- Insulates one long side of a cold fluid tank, so that no dew forms on it.
- The side wall is flat, 440 long and 395.4 high, without fittings.
- Measured outward from that wall: a flange runs along its upper edge and stands out 20; the cabinet's skin is 34 away.
- The tank's ends have insulation of their own, which may lap over this part's edges.
- Fluid at −20 °C inside; air at 23 °C and 50 % humidity outside, so dew forms below 12 °C.
- It bears nothing but its own weight, and stays on for the machine's life.
- Two on each machine, 800 a year.

Dew decides the thickness. Taking 0.037 W/(m K) for the foam and 8 W/(m² K) to still air, 20 mm gives a surface of 23 − 43 x 0.125 / (0.125 + 0.541) = 14.9 °C. That is about 3 K above the dew point. It is an estimate, to be tested on a cold machine.

Twenty also equals the flange's overhang. The slab tucks under the flange and ends flush with its edge, so the insulation round the flange can lap over the joint. About 14 mm of air remains to the cabinet's skin.

The material is closed-cell foam, which takes up no moisture. The outline is the wall's own, 440 x 395.4, and nothing passes through it, so it is a plain rectangle cut from slab. It is glued over its whole face, which leaves no gap where damp air could reach the metal.

The part in CadQuery (millimetres):

```python
"""Side foam."""

import cadquery as cq

SUB_X = (-400, 40)
SUB_Z = (225, 620.4)
FOAM = 20

SUB_L = SUB_X[1] - SUB_X[0]
SUB_H = SUB_Z[1] - SUB_Z[0]

result = cq.Workplane("XY").rect(SUB_L, SUB_H).extrude(FOAM)
```
